Needed: 800,000 covers a year, one over each motor of a toy quadcopter. Datum: rotor axis at the seam, x outward, z up.

- Lower shell: half width 13.5 mm at x 0, 9.3 at x -20; outer end at x 17.
- Drive carrier: clamp its top at z 1 at (11.5, 0) and (-10, ±7.1), where 1.4 mm screws come from below. Its 5.6 mm tube rises on the axis to z 11.5.
- Motor: 7 mm can at x -9.5, top at z 16.3, with leads over it. Keep it down and let it cool.
- Upper shell: ends at x -29. Two eyes with tops at z 2.6 take 1.4 mm screws at (-26.5, ±6.1).
- Light strip: hold down at x -21.2, z -2.8.
- Guard: seat at z 11.6, a 1.4 mm screw at (11.5, 0), 2 mm pegs at (-1.5, ±7.4).

The propeller's hub, 8.4 mm across, turns on the axis from z 12 up. Blades pass at z 19.9 and higher within 16 mm of the axis. Thrust is 0.44 N; the guard's rim, 77 mm out, takes knocks. The factory's least wall is 0.9 mm.

Most of this piece is settled by what it holds down, so it becomes a thin hood with posts inside. ABS takes the tapping screws and moulds well at 0.9 mm. Posts, seats and slots all draw straight up or down, so it needs no slides.

A turret, 11.5 x 10.3 mm in plan, covers the motor. Its top at z 19.3 stays under the blades, and its inside at z 18.4 leaves 2.1 mm over the can for the leads. Four slots of 1.1 mm let air past the can. A rib ends 0.3 mm above the can, so the motor can't climb out in a crash.

Three bosses end at z 1 and clamp the carrier, which also takes the thrust. Two more land on the upper shell's eyes. A 2.4 mm post holds the light strip.

For the guard, three raised seats stand at z 11.6. The peg holes are 1.95 mm, a push fit on 2 mm, with a lead-in.

CAD program (CadQuery, mm):

```python
"""Motor cover. The origin is the craft's centre at the seam, with the rotor axis at x = 115; x runs outward along the arm, z up."""

import math
import cadquery as cq

ROTOR = 115  # centre to rotor axis
WALL = 0.9
DRAFT = 0.7
LEAN_ANGLE = 2  # draft of the skin at the seam
LEAN = math.tan(math.radians(LEAN_ANGLE))
FLARE = 780  # station x half width, where the arms sweep into each other
WAIST = math.sqrt(FLARE)
ARM = [(10, FLARE / 10, 15, 2.3, 17.5, 2), (30, FLARE / 30, 14.3, 2.3, 17, 2), (45, FLARE / 45, 12.5, 2.3, 16, 2), (55, FLARE / 55, 11.5, 2.3, 14.3, 2),
       (68, 11.5, 10.5, 2.3, 11.5, 2.1), (80, 10, 10, 2.3, 9.2, 2.2), (90, 9.3, 9.5, 2.3, 7.8, 2.3), (96, 9.3, 9.5, 2.4, 7.5, 2.4),
       (100, 10, 9.7, 2.5, 8.1, 2.5), (105, 11.7, 10.2, 2.6, 9.2, 2.7), (110, 13.1, 10.7, 2.7, 9.8, 2.9), (ROTOR, 13.5, 10.8, 2.7, 10, 3)]
POD_TIP = 17  # rotor axis to the pod's outer end
COVER_FROM, COVER_GAP = 86, 0.2  # joint between upper shell and motor cover
JOINT_X = 88.5
JOINT_Y = 6.1
EYE_H = 2.6
TURRET_X, TURRET_L, TURRET_W, TURRET_TOP = 104.9, 11.5, 10.3, 19.3
GUARD_SEAT = 11.6
GUARD_PEG = (-1.5, 7.4)
GUARD_PEG_D = 2
MODULE = 0.3
PINION_TEETH = 9
GEAR_TEETH = 54
CENTRES = MODULE * (PINION_TEETH + GEAR_TEETH) / 2 + 0.05
MOTOR_L = 20
MOTOR_Z = -3.7
TUBE_D = 5.6
WHEEL_T = 1
PRESS = 0.05
LEAD_IN = 0.3
POD_SCREW = (1.4, 6)
JOINT_SCREW = (1.4, 7)
POD_SCREW_X, COVER_SCREWS = 11.5, [(-10, 7.1), (-10, -7.1)]  # from the rotor axis
POD_SCREWS = [(POD_SCREW_X, 0), *COVER_SCREWS]
JOINT_SCREWS = [(JOINT_X, JOINT_Y), (JOINT_X, -JOINT_Y)]
SCREW_FLOOR = 1
LENS_SEAT = -4.5
LENS_WALL = 0.9
STRIP_T = 0.8
STRIP_TOP = LENS_SEAT + LENS_WALL + STRIP_T
KEEPER_X, KEEPER_D = 93.8, 2.4  # a post that holds the light strip's far end down


def count_to(values, x):
    """How many of the values are no greater than x."""
    return sum(v <= x for v in values)


def between(rows, x):
    """The row at x, on curves that pass through the given rows and never overshoot them."""
    x = min(max(x, rows[0][0]), rows[-1][0])
    k = min(count_to([r[0] for r in rows], x), len(rows) - 1) - 1
    rate = lambda i, c: (rows[i + 1][c] - rows[i][c]) / (rows[i + 1][0] - rows[i][0])

    def slope(i, c):
        p, q = rate(max(i - 1, 0), c), rate(min(i, len(rows) - 2), c)
        return 2 * p * q / (p + q) if p * q > 0 else 0

    h = rows[k + 1][0] - rows[k][0]
    t = (x - rows[k][0]) / h
    return [(1 + 2 * t) * (1 - t) ** 2 * rows[k][c] + t * (1 - t) ** 2 * h * slope(k, c) + t * t * (3 - 2 * t) * rows[k + 1][c] + t * t * (t - 1) * h * slope(k + 1, c)
            for c in range(1, len(rows[0]))]


def steps(a, b, count):
    return [a + (b - a) * k / count for k in range(count + 1)]


def crown(form, ridge, rim, wall, side):
    """One section of a skin, from its ridge down to its rim at the seam. form(x, y) gives the share of the half width, the height and the fullness."""
    def level(x, y, z):
        share, high, n = form(x, y)
        return abs(share) ** n + abs(z / high) ** n

    fine = []
    for t in steps(0, 1, 60):
        x, y = (a + (b - a) * (1 - (1 - t) ** 3) for a, b in zip(ridge, rim))
        share, high, n = form(x, y)
        fine.append((x, y, high * max(1 - share ** n, 0) ** (1 / n) * (t < 1)))
    run = [0]
    for a, b in zip(fine, fine[1:]):
        run.append(run[-1] + math.dist(a, b))
    points = []
    for s in steps(0, run[-1], 7):
        i = min(count_to(run, s), 60) - 1
        x, y, z = (a + (b - a) * (s - run[i]) / (run[i + 1] - run[i]) for a, b in zip(fine[i], fine[i + 1]))
        e = 1e-3
        out = cq.Vector(level(x + e, y, z) - level(x - e, y, z), level(x, y + e, z) - level(x, y - e, z), level(x, y, z + e) - level(x, y, z - e)).normalized()
        p = cq.Vector(x, y, z) - out * wall - cq.Vector(out.x, out.y, 0) * (LEAN * z)
        points.append(cq.Vector(p.x, p.y, side * p.z))
    across = (cq.Vector(*rim, 0) - cq.Vector(*ridge, 0)).normalized()
    return points, [across * (run[-1] / 7), (across * LEAN - cq.Vector(0, 0, side)) * (run[-1] / 7)]


def curved_face(shape):
    return [f for f in shape.Faces() if f.geomType() != "PLANE"][0]


def skin_faces(sections, tip, wall):
    """The skin on the +y side through the sections, and the dome that closes it over the length tip."""
    last, _ = sections[-1]
    x, half = last[0].x, last[-1].y
    last[:] = [cq.Vector(x, p.y, p.z) for p in last]
    curves = [cq.Edge.makeSpline(points, tangents=ways, parameters=list(range(8)), scale=False) for points, ways in sections]
    skin = curved_face(cq.Solid.makeLoft([cq.Wire.assembleEdges([c]) for c in curves]))
    stretch = (tip - wall) / half
    foot = cq.Vector(x, 0, 0)
    outline = cq.Wire.assembleEdges([curves[-1], cq.Edge.makeLine(last[-1], foot), cq.Edge.makeLine(foot, last[0])])
    dome = curved_face(cq.Solid.revolve(cq.Face.makeFromWires(outline), 90, foot, cq.Vector(x, 0, -1)))
    dome = dome.transformGeometry(cq.Matrix([[stretch, 0, 0, x * (1 - stretch)], [0, 1, 0, 0], [0, 0, 1, 0]]))
    return [skin, dome]


def closed(faces):
    """The solid between a skin and the plane of the seam."""
    rim = [e for f in faces for e in f.Edges() if abs(e.positionAt(0.3).z) + abs(e.positionAt(0.7).z) < 1e-4]
    seam = cq.Face.makeFromWires(cq.Wire.combine(rim, 1e-4)[0])
    return cq.Solid.makeSolid(cq.Shell.makeShell([*faces, seam])).fix()


def arm_half(x):
    return between([(r[0], r[0] * r[1]) for r in ARM], x)[0] / x


def frame_skin(side, wall=0.0):
    """Four arms with their pods, above (1) or below (-1) the seam; with a wall, the room inside. One arm lies along +x."""
    def form(x, y):
        row = between(ARM, math.hypot(x, y))
        return (y * x / FLARE if x < WAIST else y / arm_half(x), *(row[1:3] if side > 0 else row[3:5]))

    stations = [*steps(WAIST, 88, 14)[:-1], *steps(88, ROTOR, 9)]
    sections = [crown(form, (x - WAIST * max(1 - (x - WAIST) / 50, 0) ** 3, 0), (x, arm_half(x)), wall, side) for x in stations]
    half = skin_faces(sections, POD_TIP, wall)
    arm = half + [f.mirror("XZ") for f in half]
    return closed([f.rotate(cq.Vector(0, 0, 0), cq.Vector(0, 0, 1), a) for f in arm for a in (0, 90, 180, 270)])


def turret(wall):
    """The hood over a motor."""
    edge = 2.4 - wall
    return (
        cq.Workplane("XY", origin=(TURRET_X, 0, 5))
        .slot2D(TURRET_L - 2 * wall, TURRET_W - 2 * wall)
        .extrude(TURRET_TOP - 5 - wall, taper=1)
        .edges(">Z")
        .fillet(edge)
    )


def post(x, y, root, tip, d, draft=DRAFT):
    """A boss, peg or core pin: d across at its tip, and drafted toward its root."""
    at = cq.Plane(origin=(x, y, tip), xDir=(0.8, 0.6, 0), normal=(0, 0, math.copysign(1, root - tip)))
    high = abs(root - tip)
    if draft:
        shape = cq.Solid.makeCone(d / 2, d / 2 + high * math.tan(math.radians(draft)), high)
    else:
        shape = cq.Solid.makeCylinder(d / 2, high)
    return shape.moved(cq.Location(at))


def mouth(x, y, z, inward, d):
    """The lead-in of a hole that starts at z and runs up (1) or down (-1)."""
    return post(x, y, z - inward * 0.01, z + inward * LEAD_IN, d, 40)


def hexahedron(first, second):
    return cq.Solid.makeLoft([cq.Wire.makePolygon(first, close=True), cq.Wire.makePolygon(second, close=True)], True)


def rib(a, b, root, tip, thick=WALL, draft=DRAFT):
    """A rib from a to b in plan: thick at its tip, and drafted toward its root."""
    a, b = cq.Vector(*a, 0), cq.Vector(*b, 0)
    u = (b - a).normalized()
    v = cq.Vector(-u.y, u.x, 0)
    ends = [(tip, 0), (root, abs(root - tip) * math.tan(math.radians(draft)))]
    return hexahedron(*[[p + u * (g * i) + v * ((thick / 2 + g) * j) + cq.Vector(0, 0, z) for p, i, j in ((a, -1, -1), (b, 1, -1), (b, 1, 1), (a, -1, 1))] for z, g in ends])


def pilot(screw):
    return round(0.78 * screw[0] * 20) / 20


def side_cut(points, reach=20):
    """A side view, drawn across an arm."""
    return cq.Workplane("XZ").polyline(points).close().extrude(reach, both=True)


def cover_zone(gap=0.0, lean=-0.3):
    """What the motor cover takes of the upper skin. Its end and the upper shell's are drafted, so the cover lifts off alone."""
    return side_cut([(COVER_FROM + gap, -1), (140, -1), (140, 25), (COVER_FROM + gap + lean, 25)])


def pod_skin(wall=0.0):
    """The top of one pod with its turret; a room runs on past the joint."""
    return (
        cq.Workplane(obj=frame_skin(1, wall))
        .intersect(cover_zone(COVER_GAP - 2 * wall, 0.3))
        .union(turret(wall))
    )


def turret_slots():
    return [rib((TURRET_X + x, s * 3.3), (TURRET_X + x, s * 7), TURRET_TOP + 1, 12, 1.1) for x in (-1.3, 1.3) for s in (1, -1)]


def group(shapes):
    return cq.Workplane("XY").newObject(shapes)


def make_motor_cover():
    sockets = [(ROTOR + GUARD_PEG[0], s * GUARD_PEG[1]) for s in (1, -1)]
    guard_x = ROTOR + POD_SCREW_X
    bosses = [post(ROTOR + x, y, 11, WHEEL_T, 3) for x, y in POD_SCREWS] + [post(x, y, 11, 7, GUARD_PEG_D + 2 * WALL) for x, y in sockets]
    bosses += [shape for x, y in JOINT_SCREWS for shape in (post(x, y, 11, EYE_H, 3), rib((x, y), (x, 2 * y), 11, EYE_H), rib((x, y), (x + 5, y), 11, EYE_H))]
    bosses.append(rib((ROTOR - CENTRES + 2, 0), (ROTOR - CENTRES + 5, 0), TURRET_TOP, MOTOR_Z + MOTOR_L + 0.3))  # keeps the motor down
    seats = [post(guard_x, 0, 6, GUARD_SEAT, 4.6, 2), *[post(x, y, 7.5, GUARD_SEAT, GUARD_PEG_D + 2 * WALL + 0.1, 2) for x, y in sockets]]
    return (
        pod_skin()
        .union(group(seats))
        .cut(pod_skin(WALL).cut(group(bosses)))
        .union(group([post(KEEPER_X, 0, 9, STRIP_TOP, KEEPER_D)]))
        .cut(group([*turret_slots(), post(ROTOR, 0, 12, 9, TUBE_D + 0.3, 0)]))
        .cut(group([post(x, y, 12, 6, GUARD_PEG_D - PRESS, 0).fuse(mouth(x, y, GUARD_SEAT, -1, GUARD_PEG_D - PRESS)) for x, y in sockets]))
        .cut(group([post(x, y, 0, JOINT_SCREW[1] - SCREW_FLOOR + 0.2, pilot(JOINT_SCREW), 0) for x, y in JOINT_SCREWS]))
        .cut(group([post(guard_x, 0, 12, 6.8, pilot(POD_SCREW), 0), *[post(ROTOR + x, y, 0, 5.7, pilot(POD_SCREW), 0) for x, y in POD_SCREWS]]))
    )


result = make_motor_cover()
```
